Behind a service opening in the sloping back of a robot's cast base lie fuses, plugs and 230 V wiring, and a lid has to keep students out while a technician gets in with one tool. The opening measures 300 × 96 mm with 10 mm corners, in a flat painted wall. Round it are six M3 threads: from the opening's centre, at −138, 0 and 138 mm along it and 54 mm to each side. Sixty robots a year need one lid each.

A flat opening in a flat wall needs only a flat lid, so it is cut from 3 mm sheet on a router and painted, with no tool of its own.

The sheet is ABS of flame class V0, because mains wiring lies behind it. It must not be cut by laser, which melts its edges and drives poisonous fumes out of it, hydrogen cyanide among them. Being an insulator, the lid needs no earth lead, which a metal one would, and which a technician might forget to reconnect.

It measures 324 × 120 mm and laps the opening by 12 mm all round. The two rows of screws run along the middle of the long laps, 6 mm from the opening and 6 mm from the lid's edge. Corners have a 12 mm radius, so they do not catch hands or cloths. Six plain 3.4 mm holes take M3 cap screws, which cannot be undone by hand.

The model, in CadQuery:

```python
"""Hatch."""

import cadquery as cq

CLEAR = {2: 2.4, 2.5: 2.9, 3: 3.4, 4: 4.5, 5: 5.5, 6: 6.6, 8: 9}  # clearance holes
HATCH_SIZE, HATCH_LAP, HATCH_T = (300, 96), 12, 3  # service opening in the sloping back
HATCH_SCREWS = [(k * (HATCH_SIZE[0] / 2 - HATCH_LAP), side * (HATCH_SIZE[1] + HATCH_LAP) / 2) for k in (-1, 0, 1) for side in (1, -1)]

hatch = (
    cq.Workplane("XY")
    .rect(*(size + 2 * HATCH_LAP for size in HATCH_SIZE))
    .extrude(HATCH_T)
    .edges("|Z")
    .fillet(HATCH_LAP)
)
hatch = hatch.cut(
    cq.Workplane("XY").pushPoints(HATCH_SCREWS).circle(CLEAR[3] / 2).extrude(HATCH_T)
)

result = hatch
```
